- Holds the right side of a safety scanner that looks down ahead of a driverless truck. The tilt is 32° and must be adjustable by 10° each way.
- Datum: the scanner's pivot axis and its middle plane.
- The scanner is 104 wide and weighs 0.8 kg; another bracket holds its left side. It has M5 threads in its flank at the pivot and 26 from it, the second straight below when level.
- The mast's cross plate has its face 90 behind the pivot, with M6 threads 72 to the right, at pivot height and 68 above.
- At 32° the scan starts 52 ahead of and 36 above the pivot, in a plane that falls toward the front. It must stay open to 35° behind straight sideways.
- Travel shakes it. Yearly need: 120.

The scanner's flank and the cross plate stand at a right angle, so one bend joins them. I use 3 mm S235, laser-cut, with its slot and holes in the same cut.

The side leg lies against the scanner. A 5.5 mm hole takes the pivot screw. An arc slot of 26 mm radius takes the clamp screw; it is centred on the 32° setting and lets the screw move 10° each way.

The foot turns outward, where a key reaches its two 6.6 mm holes without the scanner in the way.

A full rectangle would cut into the scan. The upper front corner is cut off on a slant, so at 32° the field stays open to about 51° behind sideways. The flattest setting, 22°, decides how far back the slant must reach. If its upper end lay 10 mm behind the pivot, the field would be open only to about 33° there, 2° short of the need. I put that end 20 mm behind the pivot, which opens the field to about 38° at that setting. The leg keeps its full height of 136 mm toward the foot.

The part in CadQuery (millimetres):

```python
"""Right scanner cheek."""

import math
import cadquery as cq

CLEAR = {3: 3.4, 4: 4.5, 5: 5.5, 6: 6.6, 8: 9, 10: 11, 12: 13.5, 16: 17.5}  # clearance holes, ISO 273 medium
MAST_Y = 465
CHANNEL_W = 120
MAST_FRONT = MAST_Y - CHANNEL_W / 2
TIE_T = 25
TIE_FRONT = MAST_FRONT - TIE_T
SCANNER_W = 104
TILT, TILT_Y, TILT_Z, TILT_ARM = 32, 290, 1845, 26  # the curtain scanner, its pivot and its clamp screw's radius
CHEEK_T = 3
CHEEK_X = 72
CHEEK_ZS = (1845, 1913)


def polar(r, angle):
    a = math.radians(angle)
    return r * math.cos(a), r * math.sin(a)


def arc_slot(radius, start, size, width):
    """A slot along an arc about the pivot, cut through the cheek along X."""
    end, w = start + size, width / 2
    (sx, sy), (ex, ey) = polar(radius, start), polar(radius, end)
    (sdx, sdy), (edx, edy) = polar(w, start - 90), polar(w, end + 90)
    return (
        cq.Workplane("YZ")
        .moveTo(*polar(radius + w, start))
        .threePointArc(polar(radius + w, start + size / 2), polar(radius + w, end))
        .threePointArc((ex + edx, ey + edy), polar(radius - w, end))
        .threePointArc(polar(radius - w, start + size / 2), polar(radius - w, start))
        .threePointArc((sx + sdx, sy + sdy), polar(radius + w, start))
        .close()
        .extrude(SCANNER_W)
    )


def make_scanner_cheek_right():
    t, r, tie = CHEEK_T, 3, TIE_FRONT - TILT_Y
    low, top = -48, CHEEK_ZS[1] + 20 - TILT_Z
    x0, x1 = SCANNER_W / 2, CHEEK_X + 16

    cheek = (
        cq.Workplane("XY", origin=(0, 0, low))
        .moveTo(x0 + t, -32)
        .lineTo(x0 + t, tie - t - r)
        .tangentArcPoint((x0 + t + r, tie - t), relative=False)
        .lineTo(x1, tie - t)
        .lineTo(x1, tie)
        .lineTo(x0 + t + r, tie)
        .tangentArcPoint((x0, tie - t - r), relative=False)
        .lineTo(x0, -32)
        .close()
        .extrude(top - low)
    )
    # clears the scan at the flattest tilt too
    corner = cq.Workplane("YZ").polyline([(-32, 30), (20, top), (-32, top)]).close().extrude(SCANNER_W)
    pivot = cq.Workplane("YZ").circle(CLEAR[5] / 2).extrude(SCANNER_W)
    tie_holes = (
        cq.Workplane("XZ", origin=(0, tie, 0))
        .pushPoints([(CHEEK_X, z - TILT_Z) for z in CHEEK_ZS])
        .circle(CLEAR[6] / 2)
        .extrude(t)
    )
    return (
        cheek.cut(corner)
        .cut(arc_slot(TILT_ARM, TILT - 100, 20, CLEAR[5]))
        .cut(pivot)
        .cut(tie_holes)
    )


result = make_scanner_cheek_right()
```
